Inside a robot's outer arm, a connector plate stands high above the floor on two supports, one on each side. This is the one on the right, seen toward the tool. Datum: elbow axis and the arm's centreline, heights from the floor bosses, in mm.

- Floor bosses: two M4 threads at x 86 and 120, 75 right of the centreline.
- The plate's underside is 286 high at x 75 and 281.5 at x 131, falling toward the tool. It has two M4 threads, 52 right of the centreline, over the floor ones.
- A clip with three 6 mm air hoses is screwed to the outside with an M5, at x 125 and 180 high.
- A motor fills the middle to 40 right of the centreline; the arm's cover leaves room out to 95.
- Pressing plugs in loads each support with 100 N downward. Once fitted, the cover holds the plate sideways.
- 400 a year.

Two faces at different heights, one of them sloping, with a motor between: a bent strip joins them in one piece. It is laser-cut from 3 mm 5052 aluminium, which bends without cracking at an inside radius of 3 mm.

The web is 56 mm wide, from x 75 to 131, with its outer face 64 mm from the centreline. That leaves 21 mm to the motor. The foot turns outward to 84 mm, where a screwdriver reaches it from above. The top turns inward under the plate and follows its slope, so the plate lies flat.

For buckling with a free-swaying top, π² × 70,000 × 126 / 284² gives about 1,080 N, against 100. Sideways the strip is soft, which is acceptable because the cover steadies the plate.

Screw holes are 4.5 mm, to take up bending errors, and the clip's is 5.5.

The model, in CadQuery:

```python
"""Right leg. x runs from the elbow axis toward the tool, y from the centreline to the left; z = 0 lies 510 below the floor bosses."""

from math import atan2, degrees, sqrt
import cadquery as cq

CLEARANCE = {3: 3.4, 4: 4.5, 5: 5.5, 6: 6.6, 8: 9, 10: 11}
TRAY_POST_Z = 510
HOOD_WALL = 4
DECK_Z, DECK_FALL = 797, 0.08  # over the elbow axis
PAD_H = 15
USER_PLATE_T = 5
LEG_ENDS, LEG_T, LEG_SCREWS_X = (75, 131), 3, (86, 120)
LEG_Y, LEG_TOP_Y, LEG_FOOT_Y = 64, (46, 52), (84, 75)  # outer face; edge and screws of each flange
USER_GASKET_FITTED = 1
LEG_CLIP_AT = (125, 690)

DECK = cq.Location((0, 0, DECK_Z), (0, 1, 0), degrees(atan2(DECK_FALL, 1)))
USER_PANEL = DECK * cq.Location((0, 0, PAD_H - HOOD_WALL - USER_GASKET_FITTED))
LEG_TOP = cq.Plane(USER_PANEL * cq.Location((0, 0, -USER_PLATE_T)))
LEG_FOOT = cq.Plane.XY(origin=(0, 0, TRAY_POST_Z))


def leg_web():
    """The corners (x, z) of a leg's flat middle, between its two bends; bend radius = thickness."""
    top = [LEG_TOP.toWorldCoords((x, 0, -2 * LEG_T)) for x in LEG_ENDS]
    return [(x, TRAY_POST_Z + 2 * LEG_T) for x in LEG_ENDS] + [(point.x, point.z) for point in top[::-1]]


def leg_flange(frame, inner, edge, face):
    """A bend off the web and its flange, whose outer face lies in the frame's plane; inner is the web's face inside the bend."""
    way, t = 1 if edge > inner else -1, face * LEG_T
    outer, start = inner - way * LEG_T, inner + way * LEG_T

    def halfway(radius):
        return start - way * radius / sqrt(2), 2 * t - face * radius / sqrt(2)

    section = cq.Plane(frame.toWorldCoords((LEG_ENDS[0], 0, 0)), frame.yDir, frame.xDir)
    return (
        cq.Workplane(section)
        .moveTo(outer, 2 * t)
        .threePointArc(halfway(2 * LEG_T), (start, 0))
        .lineTo(edge, 0)
        .lineTo(edge, t)
        .lineTo(start, t)
        .threePointArc(halfway(LEG_T), (inner, 2 * t))
        .close()
        .extrude(LEG_ENDS[1] - LEG_ENDS[0])
    )


outer_face = cq.Workplane("XZ", origin=(0, -LEG_Y, 0))

foot_screws = (
    cq.Workplane(LEG_FOOT)
    .pushPoints([(x, -LEG_FOOT_Y[1]) for x in LEG_SCREWS_X])
    .circle(CLEARANCE[4] / 2)
    .extrude(2 * LEG_T)
)
top_screws = (
    cq.Workplane(LEG_TOP)
    .pushPoints([(x, -LEG_TOP_Y[1]) for x in LEG_SCREWS_X])
    .circle(CLEARANCE[4] / 2)
    .extrude(-2 * LEG_T)
)
clip_screw = outer_face.pushPoints([LEG_CLIP_AT]).circle(CLEARANCE[5] / 2).extrude(-2 * LEG_T)

result = (
    outer_face.polyline(leg_web()).close().extrude(-LEG_T)
    .union(leg_flange(LEG_FOOT, -LEG_Y, -LEG_FOOT_Y[0], 1))
    .union(leg_flange(LEG_TOP, -(LEG_Y - LEG_T), -LEG_TOP_Y[0], -1))
    .cut(foot_screws)
    .cut(top_screws)
    .cut(clip_screw)
)
```
